Design the rear bearing bracket of a 60 mm servo motor; 50,000 a year. It closes the frame, carries the rear bearing and is the seat for encoder and cover. Datum: shaft axis and the frame's rear face, z rearwards.

- Frame and cover: 55 mm bores, sealed against water jets (IP55). Outline 60 mm square, corners relieved 10 × 10 mm.
- Bearing: 26 mm outside, from z = -2.5 to 5.5, sliding, with 139 N across it. Behind it a spring and shim, together 1.9 mm, push with 40 N.
- Winding resin ends at z = -4.3.
- Shaft tail: 8 mm. A rotating shim starts at z = 12.5.
- Encoder base: 31 mm bore, two M2.5 screws at radius 21, 130° and 310°.
- Power socket: 4.2 × 13.4 mm with its barb, passes through at radius 21, 40°.
- Earth screw: M3, radius 21.7, 78°.
- Frame screws: M3 at (26, 16) and quarter turns, heads sunk. Cover screws: M3 at (26, -16) and quarter turns. A 2 mm clocking pin stands at (27.8, 11).

Pockets, ribs, a window and a raised nose in one thin plate call for a die casting in A380, turned from both sides so that bearing seat and spigots run true.

The plate is 4.5 mm thick between its joint faces. The bearing needs more length than that, so its seat runs from a boss at -2.2 mm into a nose that ends at 9 mm. The floor at 7.4 mm backs the shim and is 1.6 mm thick. The nose's outside, 30.96 mm, also centres the encoder base. The seat is 26.01 mm, so the outer ring can slide as the shaft warms.

Each side has a 3 mm spigot with a groove for a 1 mm O-ring. Between boss and front spigot the metal is cored out to a 3 mm web. Three ribs, 6 mm wide, stay behind the M2.5 and earth screws and give them 6 mm of thread. Counterbores of 3.2 mm sink the frame screws' heads.

CAD program (FreeCAD, mm):

```python
"""Rear bracket. Its origin is the brief's datum; only BRACKET_AT, COVER_AT and REAR_BEARING_AT count from the motor's flange face, 60.5 in front of it."""

import math
import FreeCAD as App
import Part
from FreeCAD import Vector

SQUARE = 60
FLAT = 40  # width of a side between two corner reliefs
RELIEF_R, EDGE_R = 5, 2.5
BRACKET_AT = 60.5
COVER_AT = 65
BODY_SCREW = (26, 16)  # and three more, a quarter turn apart
COVER_SCREW = (26, -16)
LEAD_IN = 0.3
SLIP = 0.04  # play of a spigot, taken off its diameter
SPIGOT_L = 3
GROOVE_W = 1.3
GROOVE_DEEP = 0.8
GROOVE_FROM = 0.7
CLEAR = {2: 2.4, 2.5: 2.9, 3: 3.4}
SCREW_R = 21  # circle of the encoder base's screws
CORE_DRAFT = 3
STATOR_D = 55
DOWEL_WAY = 2.1
JOINT_PIN = (27.8, 11)
REAR_BEARING, REAR_BEARING_AT = (10, 26, 8, 15.1), 58  # 6000-2RS C3
WAVE_HIGH = 1.4
SHIM = (19, 26, 0.5)  # DIN 988: it keeps the wave washer off the aluminium
PHASE_R, PHASE_ANGLE = 20.6, 40
BRACKET_T, BRACKET_DRAFT = COVER_AT - BRACKET_AT, 2
RING_BORE, WEB_FROM, RIB_W, RIB_FROM = 50.4, 1.5, 6, -1.5
NOSE_D, NOSE_END, NOSE_HOLE = 31, 9, 10
BOSS_FROM = -2.2  # the bearing's boss stands back from the winding's solder joints
WINDOW, WINDOW_R, WINDOW_CORNER = (6, 15.6), PHASE_R + 0.3, 2
HEAD_SEAT_D, HEAD_SEAT_DEEP = 5.8, 3.2
BASE_ANGLES, EARTH_R, EARTH_ANGLE = (130, 310), 21.7, 78


def polar(r, angle):
    return r * math.cos(math.radians(angle)), r * math.sin(math.radians(angle))


def turned(point, angle):
    c, s = polar(1, angle)
    return point[0] * c - point[1] * s, point[0] * s + point[1] * c


def quarters(point):
    return [turned(point, a) for a in (0, 90, 180, 270)]


def on_circle(angles):
    return [polar(SCREW_R, a) for a in angles]


def lean(depth, angle):
    return depth * math.tan(math.radians(angle))


def ring(profile):
    """The solid of revolution of a profile of (radius, z) points."""
    points = [Vector(r, 0, z) for r, z in profile]
    section = Part.Face(Part.makePolygon(points + points[:1]))
    return section.revolve(Vector(0, 0, 0), Vector(0, 0, 1), 360)


def spigot(bore, face, way):
    """Outside of a spigot with its O-ring groove, from the joint face to the tip."""
    r, root = (bore - SLIP) / 2, bore / 2 - GROOVE_DEEP
    steps = [(r, 0), (r, GROOVE_FROM), (root, GROOVE_FROM), (root, GROOVE_FROM + GROOVE_W), (r, GROOVE_FROM + GROOVE_W), (r, SPIGOT_L - LEAD_IN), (r - LEAD_IN, SPIGOT_L)]
    return [(radius, face + way * z) for radius, z in steps]


def short_arc(centre, start, end):
    middle = (start + end - centre * 2).normalize()
    return Part.Arc(start, centre + middle * (start - centre).Length, end)


def rounded_outline(corners, z):
    """A closed outline of right-angled corners, each given as (x, y, radius)."""
    points = [Vector(x, y, z) for x, y, _ in corners]
    arcs = []
    for i, (_, _, radius) in enumerate(corners):
        p = points[i]
        back = (points[i - 1] - p).normalize() * radius
        ahead = (points[(i + 1) % len(points)] - p).normalize() * radius
        arcs.append(short_arc(p + back + ahead, p + back, p + ahead))
    edges = []
    for i, arc in enumerate(arcs):
        following = arcs[(i + 1) % len(arcs)]
        edges += [arc.toShape(), Part.LineSegment(arc.EndPoint, following.StartPoint).toShape()]
    return Part.Wire(edges)


def body_outline(z, inset=0):
    """The square with four relieved corners that flange, frame, bracket and cover share."""
    side, flat = SQUARE / 2 - inset, FLAT / 2 - inset
    corners = []
    for angle in (0, 90, 180, 270):
        corners += [(*turned((side, -flat), angle), EDGE_R - inset),
                    (*turned((side, flat), angle), EDGE_R - inset),
                    (*turned((flat, flat), angle), RELIEF_R + inset)]
    return rounded_outline(corners, z)


def drafted_outline(start, end, angle):
    return Part.makeLoft([body_outline(start), body_outline(end, lean(end - start, angle))], True, True)


def pocket_outline(inner, outer, angles, rib, corner, z):
    """The part of an annulus between two radial ribs."""
    first, last = angles
    middle = (first + last) / 2

    def rounding(r, centre_r, side, angle):
        """Centre of a corner's arc, its end on the rib and its end on the circle."""
        y = rib / 2 + corner
        x = math.sqrt(centre_r ** 2 - y ** 2)
        points = [(x, y), (x, rib / 2), (x * r / centre_r, y * r / centre_r)]
        return [Vector(*turned((px, side * py), angle), z) for px, py in points]

    a = rounding(outer, outer - corner, 1, first)
    b = rounding(outer, outer - corner, -1, last)
    c = rounding(inner, inner + corner, -1, last)
    d = rounding(inner, inner + corner, 1, first)
    edges = [
        short_arc(a[0], a[1], a[2]),
        Part.Arc(a[2], Vector(*polar(outer, middle), z), b[2]),
        short_arc(b[0], b[2], b[1]),
        Part.LineSegment(b[1], c[1]),
        short_arc(c[0], c[1], c[2]),
        Part.Arc(c[2], Vector(*polar(inner, middle), z), d[2]),
        short_arc(d[0], d[2], d[1]),
        Part.LineSegment(d[1], a[1]),
    ]
    return Part.Wire([e.toShape() for e in edges])


def window_outline(z, inset=0):
    x, y = WINDOW[0] / 2 - inset, WINDOW[1] / 2 - inset
    corners = [(WINDOW_R - x, -y), (WINDOW_R + x, -y), (WINDOW_R + x, y), (WINDOW_R - x, y)]
    return rounded_outline([(*turned(p, PHASE_ANGLE), WINDOW_CORNER - inset) for p in corners], z)


EARTH_AT = polar(EARTH_R, EARTH_ANGLE)
SEAT_FLOOR = REAR_BEARING_AT + REAR_BEARING[2] + WAVE_HIGH + SHIM[2] - BRACKET_AT
SEAT_R = (REAR_BEARING[1] + 0.01) / 2  # H7: the outer ring slides as the shaft warms
BRACKET_INSIDE = [(SEAT_R + LEAD_IN, BOSS_FROM), (SEAT_R, BOSS_FROM + LEAD_IN), (SEAT_R, SEAT_FLOOR), (NOSE_HOLE / 2, SEAT_FLOOR), (NOSE_HOLE / 2, NOSE_END)]
BRACKET_NOSE = [((NOSE_D - SLIP) / 2 - LEAD_IN, NOSE_END), ((NOSE_D - SLIP) / 2, NOSE_END - LEAD_IN), ((NOSE_D - SLIP) / 2, BRACKET_T)]


def bracket_cores():
    """What the die keeps free: the trough between bearing boss and spigot, its pockets between three ribs, and the window for the phase socket."""
    inner, outer, mouth = NOSE_D / 2 + 0.3, RING_BORE / 2 - 0.3, lean(SPIGOT_L + RIB_FROM, CORE_DRAFT)
    inset = lean(WEB_FROM - RIB_FROM, CORE_DRAFT)
    pockets = []
    for angles in [(EARTH_ANGLE, BASE_ANGLES[0]), BASE_ANGLES, (BASE_ANGLES[1], EARTH_ANGLE + 360)]:
        pocket = Part.makeLoft([
            pocket_outline(inner, outer, angles, RIB_W, 1.2, RIB_FROM),
            pocket_outline(inner + inset, outer - inset, angles, RIB_W + 2 * inset, 1.2 - inset, WEB_FROM),
        ], True, True)
        top = [e for e in pocket.Edges if e.CenterOfMass.z > WEB_FROM - 0.01]
        pockets.append(pocket.makeFillet(0.8, top))
    trough = ring([(inner - mouth, -SPIGOT_L), (outer + mouth, -SPIGOT_L), (outer, RIB_FROM), (inner, RIB_FROM)])
    trough.rotate(Vector(0, 0, 0), Vector(0, 0, 1), BASE_ANGLES[0])
    window_from = WEB_FROM - 0.8
    window = Part.makeLoft([window_outline(window_from), window_outline(BRACKET_T, lean(BRACKET_T - window_from, CORE_DRAFT))], True, True)
    return trough.multiFuse([*pockets, window]).removeSplitter()


def hole(point, radius, depth):
    """A hole down from the bracket's rear face."""
    return Part.makeCylinder(radius, depth, Vector(*point, BRACKET_T - depth))


rear = spigot(STATOR_D, BRACKET_T, 1)
bracket = drafted_outline(0, BRACKET_T, BRACKET_DRAFT)
bracket = bracket.cut(Part.makeCylinder(RING_BORE / 2, BRACKET_T))
bracket = bracket.fuse(ring([*BRACKET_INSIDE, *BRACKET_NOSE, (RING_BORE / 2, BRACKET_T), (RING_BORE / 2, BRACKET_T + SPIGOT_L), *rear[::-1], *spigot(STATOR_D, 0, -1),
                             (SCREW_R, -SPIGOT_L), (SCREW_R, BOSS_FROM)])).removeSplitter()
bracket = bracket.cut(bracket_cores())

holes = []
for p in quarters(BODY_SCREW):
    holes.append(hole(p, CLEAR[3] / 2, BRACKET_T))
    holes.append(hole(p, HEAD_SEAT_D / 2, HEAD_SEAT_DEEP))
for p in [*quarters(COVER_SCREW), EARTH_AT]:
    holes.append(hole(p, 3 / 2, BRACKET_T - RIB_FROM))  # M3
for p in on_circle(BASE_ANGLES):
    holes.append(hole(p, 2.5 / 2, BRACKET_T - RIB_FROM))  # M2.5
holes.append(hole(JOINT_PIN, DOWEL_WAY / 2, BRACKET_T))

result = bracket.cut(holes).removeSplitter()
Part.show(result)
```
